Two posts form the mast of a pallet stacker, and this part joins them partway up. It also anchors the fixed ends of both lift chains and steadies the ram between the posts.

Datum: the mast's middle, and the plane of the posts' front faces. The posts reach from 275 to 325 mm either side. The ram's barrel, 76 in diameter, stands 65 behind the plane. The chain anchors have M16 shanks 100 long, 69 either side and 2 ahead of the plane, with their shoulders 865 above the floor; two nuts need 23 mm of each shank. Two cable tensioners with M8 studs stand in the same line, 132 either side.

A wall stands 42 ahead of the plane. Between 235 and 275 either side, moving parts pass 5 behind it. Behind the ram they pass 59 from its axis. Each chain pulls up with at most 13.2 kN. 200 a year.

Each chain pulls 231 mm inside the middle of its post, so the tie bends like a beam: 13.2 kN x 231 mm = 3.05 kNm. I make it from 60 mm S355 plate lying flat, which puts the full 60 mm upright against the pull. In the middle it is 68 mm deep front to back. Less the 17.5 mm anchor hole that leaves 50.5, or 30 cm³, and 101 MPa.

Towards the posts the moment falls, and the carriage needs room. There the tie narrows to 38 mm, flush with the posts' front faces, where it is welded on.

A ring of 54 mm radius surrounds the barrel with 1.5 mm of play all round. It keeps the ram from leaning far, yet does not force it out of line if the weldment is slightly off.

Flame cutting suits this thickness. The chain holes are drilled afterwards, and the tensioners' M8 holes are blind. The anchors keep 40 mm of shank below the plate for their nuts.

CAD program (FreeCAD, mm):

```python
"""Mast tie. y = 0 lies 50 ahead of the posts' front faces, and y runs to the rear; z = 0 is the underside, 805 above the floor."""

import FreeCAD as App
import Part
from FreeCAD import Vector


def pair(points):
    """The points and their mirror images across the truck."""
    return [(s * p[0], *p[1:]) for s in SIDES for p in points]


SIDES = (-1, 1)
DOWN = Vector(0, 0, -1)
PITCH = {3: 0.5, 4: 0.7, 5: 0.8, 6: 1, 8: 1.25, 10: 1.5, 12: 1.75, 16: 2}
CLEAR = {3: 3.4, 4: 4.5, 5: 5.5, 6: 6.6, 8: 9, 10: 11, 12: 13.5, 16: 17.5}
PULLEY_X = 108
POST_X = 325
POST_Y = 115
POST_DEPTH = 130
POST_FRONT = POST_Y - POST_DEPTH / 2
TIE_T = 60
TIE_FRONT = 12
TIE_BACK = 80
TIE_RING = 54
TIE_PLAY = 1.5
BARREL_D = 76
SHEAVE_X = 69
CHAIN_R = 67
TENSIONER_ARM = 24
TENSIONER_STUD = 12
SIDE_X = 240

TENSIONERS_AT = pair([(PULLEY_X + TENSIONER_ARM, POST_Y - CHAIN_R)])


def peg(d, x, y, depth):
    """A cutter that goes depth down from the top face and starts 1 above it."""
    return Part.makeCylinder(d / 2, depth + 1, Vector(x, y, TIE_T + 1), DOWN)


def tapped(d, x, y, depth):
    """The cutters of a blind tapped hole: the thread and its pilot."""
    pilot_depth = depth + 3 * PITCH[d]
    return [peg(d, x, y, depth), peg(round(d - PITCH[d], 1), x, y, pilot_depth)]


half = [(POST_X, TIE_FRONT), (POST_X, POST_FRONT), (SIDE_X - 10, POST_FRONT), (SIDE_X - 50, TIE_BACK), (TIE_RING, TIE_BACK), (TIE_RING, POST_Y)]
right = [Vector(x, y, 0) for x, y in half]
left = [Vector(-x, y, 0) for x, y in reversed(half)]
ring = Part.Arc(right[-1], Vector(0, POST_Y + TIE_RING, 0), left[0]).toShape()
outline = Part.Wire(Part.makePolygon(right).Edges + [ring] + Part.makePolygon(left + [right[0]]).Edges)
tie = Part.Face(outline).extrude(Vector(0, 0, TIE_T))

cutters = [peg(BARREL_D + 2 * TIE_PLAY, 0, POST_Y, TIE_T + 1)]
for x, y in pair([(SHEAVE_X, POST_Y - CHAIN_R)]):
    cutters.append(peg(CLEAR[16], x, y, TIE_T + 1))
for x, y in TENSIONERS_AT:
    cutters += tapped(8, x, y, TENSIONER_STUD + 2)
for cutter in cutters:
    tie = tie.cut(cutter)

result = tie.removeSplitter()
Part.show(result)
```
